This piece hangs the low end of a rover's track from the inboard side of its bridge. The datum is the idler's axis, on the plane of the rail's and arm's inboard faces. An M10 bolt on that axis must be able to shift 5 mm forwards and back. The rail, 30 mm high, has its M6 slot 164 mm up; it starts at the front beam's rear face, 23.5 mm ahead, and a corner bracket shares a screw 16 mm behind that face. The arm is also 30 mm high; its M6 slot passes 35.3 mm above the datum and rises rearwards at 22 degrees. When the loaded rover brakes hard, the track pulls down with 1.2 kN. Outdoor use; 100 pieces a year.

All the neighbours' faces lie in one plane, so the post can be flat: 4 mm 5052 aluminium, laser-cut and deburred, with no bend to hold to size.

The leg is 40 mm wide. The smallest section in the line of pull is at the bolt's slot, 20.5 mm long and 10.5 mm high, where 19.5 x 4 = 78 mm² remains; 1.2 kN gives 15 MPa. Two 6.6 mm holes, 24 mm apart along the arm's slot, keep the arm from turning.

The head is 37 mm long and its front edge butts against the beam, which places the post along the rail without measuring. Its two screws sit 16 and 31 mm from the beam; the first also holds the corner bracket. The head ends 177 mm up, 2 mm below the rail's top.

CAD program (build123d, mm):

```python
"""Inner post."""

from functools import cache
from math import cos, radians, sin
from build123d import *

CLEAR = {3: 3.4, 4: 4.5, 5: 5.5, 6: 6.6, 8: 9, 10: 10.5}  # clearance holes by thread
DRIVE_Y, DRIVE_Z = 148, 105
WHEELBASE = 254.5  # from the track's drive axis to the idler's, measured level
IDLER_Y, IDLER_Z = DRIVE_Y - WHEELBASE, 65
TENSION = 5  # the idler's travel each way
PROFILE = 30
ARM_SLOPE = 22
ARM_N = 91
POST_T, POST_W, POST_BELOW = 4, 40, 15
POST_SCREWS_S = (-251, -227)
BRIDGE_Z = 214  # the rail's underside, above the ground
BEAM_Y = (-145, 155)
RAIL_FRONT = BEAM_Y[0] + PROFILE / 2
RAIL_Z = BRIDGE_Z + PROFILE / 2
BRACKET_HOLE = 16
RAIL_SCREW = 31  # second screw of a post, from the beam
POST_HEAD_L = 37  # the head's length, from the front beam's rear face


def on_arm(s, n=ARM_N):
    """The y and z of a point that lies s along the arm and n above the drive axis."""
    slope = radians(ARM_SLOPE)
    return DRIVE_Y + s * cos(slope) - n * sin(slope), DRIVE_Z + s * sin(slope) + n * cos(slope)


def less(point, origin):
    return point[0] - origin[0], point[1] - origin[1]


def rounded_outline(points):
    """A sketch through corners (x, y, radius)."""
    with BuildSketch() as sketch:
        Polygon(*[p[:2] for p in points], align=None)
        for x, y, radius in points:
            if radius:
                fillet(sketch.vertices().sort_by_distance((x, y, 0))[0], radius)
    return sketch.sketch


IDLER = (IDLER_Y, IDLER_Z)
POST_TOP = BRIDGE_Z + PROFILE - 2
POST_FRONT, POST_BACK = IDLER_Y - POST_W / 2, IDLER_Y + POST_W / 2
POST_RAIL_Y = (RAIL_FRONT + BRACKET_HOLE, RAIL_FRONT + RAIL_SCREW)


def post_leg(*upper):
    """A post's flat about the idler's axis: its lower end, then the upper corners."""
    with BuildSketch() as leg:
        add(rounded_outline([(-POST_W / 2, -POST_BELOW, 10), (POST_W / 2, -POST_BELOW, 10), *[(*less(p, IDLER), p[2]) for p in upper]]))
        SlotCenterToCenter(2 * TENSION, CLEAR[10], mode=Mode.SUBTRACT)
        with Locations(*[less(on_arm(s), IDLER) for s in POST_SCREWS_S]):
            Circle(CLEAR[6] / 2, mode=Mode.SUBTRACT)
    return leg.sketch


@cache
def make_inner_post():
    """Drawn lying flat, with the idler's axis along z: x runs rearwards and y up. One face goes against the rail on one side of the rover, the other face on the other side; the head's front edge lies against the front beam."""
    head = RAIL_FRONT + POST_HEAD_L
    with BuildPart() as post:
        extrude(post_leg(
            (POST_BACK, BRIDGE_Z - 10, 5), (head, BRIDGE_Z - 3, 5), (head, POST_TOP, 3), (RAIL_FRONT, POST_TOP, 3), (RAIL_FRONT, BRIDGE_Z + 5, 3), (POST_FRONT, BRIDGE_Z, 3),
        ), amount=POST_T)
        with Locations(*[less((y, RAIL_Z), IDLER) for y in POST_RAIL_Y]):
            Hole(CLEAR[6] / 2)
    return post.part


result = make_inner_post()
```
